Three equal direct drives turn a camera gimbal in pan, roll and tilt. Design the body that joins motor, front bearing and rear cover.

All distances run along the axis from the drive's mounting face.
- Stator: 70 mm across, front face at 36 mm, bonded in. Its windings reach 41 mm, at up to 66 mm across.
- The rotor runs inside the stator with a 0.6 mm air gap.
- Front bearing: 20 x 32 x 7 mm, from 42 to 49 mm. Its outer ring must not slide or lose its clearance.
- Rear cover: 70 mm spigot from 3 to 8.5 mm, with eight radial M2.5 threads at 6 mm.
- The turning flange starts at 51.5 mm. In roll and tilt it carries a 5 mm pin at 21.5 mm radius that reaches back to 47 mm.
- The pin must stop roll at 30° each way, and tilt after 90° one way and 45° the other. Peak torque is 2 N m.
- In tilt, a ring clamps the outside, 76 mm across, from 12 to 43 mm.
- Bearing load about 430 N. 180 a year.

The air gap decides how this is made. At 0.6 mm, stator and bearing must share one axis, so both seats and the 76 mm outside are turned in one chucking from 6061-T6.

The stator seat is 70.05 mm, which leaves a film for the adhesive, and ends in a shoulder at 36 mm. The wall round it is 3 mm. Beyond the shoulder the bore is 67.4 mm, which clears the windings. The bearing seat is 32.02 mm: a slip fit keeps the bearing's clearance, and retaining compound stops the ring from sliding. A lip at 49 mm takes the thrust.

The nose tapers to 50 mm across at 50.5 mm, 1 mm short of the flange. Two curved grooves, 5.6 mm wide and 4 mm deep, are milled into it, one for roll and one for tilt, so one housing serves every axis. The pin pushes on their ends with 2 N m / 21.5 mm = 93 N.

Eight 2.9 mm radial holes take the cover's screws.

CAD program (CadQuery, mm):

```python
"""Drive housing. It has the grooves of both roll and tilt; the pan drive has no pin."""

import math
import cadquery as cq

CLEAR = {2: 2.4, 2.5: 2.9, 3: 3.4, 4: 4.5, 5: 5.5, 6.35: 6.8, 8: 8.6, 12: 12.5}
SEAT_PLAY = 0.02  # a bearing in its seat, so that it keeps its radial clearance; an outer ring that mustn't slide takes retaining compound
DRIVE_D = 76
DRIVE_NOSE = 50.5
STATOR_SEAT = 36
BEARING = (20, 32, 7)  # 6804
FRONT_BEARING = 42
SEAT = (BEARING[1] + SEAT_PLAY) / 2
COVER_SCREW = 6
STOP_R, STOP_PIN, STOP_PLAY, STOP_DEPTH = 21.5, (5, 4.5), 0.3, 4  # a padded pin in the flange runs in a groove of the housing's nose
HOUSING_PROFILE = [(35.5, 3), (37.7, 3), (38, 3.3), (38, 43), (25, DRIVE_NOSE), (14.5, DRIVE_NOSE), (14.5, 49), (SEAT, 49), (SEAT, 42.5), (16.5, FRONT_BEARING), (33.7, FRONT_BEARING), (33.7, STATOR_SEAT), (35.025, STATOR_SEAT), (35.025, 3.5)]
ROLL_RANGE, TILT_UP, TILT_DOWN = 30, 45, 90
STOP_ARCS = {"roll": (0, -ROLL_RANGE, ROLL_RANGE), "tilt": (180, -TILT_DOWN, TILT_UP)}  # where the pin stands with the camera level, and how far it runs each way


def polar(radius, angle, along=0):
    """A point at a radius and angle, moved along the tangent."""
    a = math.radians(angle)
    return (radius * math.cos(a) - along * math.sin(a), radius * math.sin(a) + along * math.cos(a))


def stop_groove(middle, least, most):
    """The pin meets its round ends at the ends of the axis's range."""
    short = math.degrees(STOP_PLAY / STOP_R)
    start, end = middle + least + short, middle + most - short
    centre = (start + end) / 2
    half = STOP_PIN[0] / 2 + STOP_PLAY
    inner, outer = STOP_R - half, STOP_R + half
    return (
        cq.Workplane("XY", origin=(0, 0, DRIVE_NOSE))
        .moveTo(*polar(outer, start))
        .threePointArc(polar(outer, centre), polar(outer, end))
        .threePointArc(polar(STOP_R, end, half), polar(inner, end))
        .threePointArc(polar(inner, centre), polar(inner, start))
        .threePointArc(polar(STOP_R, start, -half), polar(outer, start))
        .close()
        .extrude(-STOP_DEPTH)
    )


housing = cq.Workplane("XZ").polyline(HOUSING_PROFILE).close().revolve(360, (0, 0, 0), (0, 1, 0))

cover_screw = cq.Workplane("YZ", origin=(DRIVE_D / 2, 0, COVER_SCREW)).circle(CLEAR[2.5] / 2).extrude(4, both=True)
for k in range(8):
    housing = housing.cut(cover_screw.rotate((0, 0, 0), (0, 0, 1), 22.5 + 45 * k))

for arc in STOP_ARCS.values():
    housing = housing.cut(stop_groove(*arc))

result = housing
```
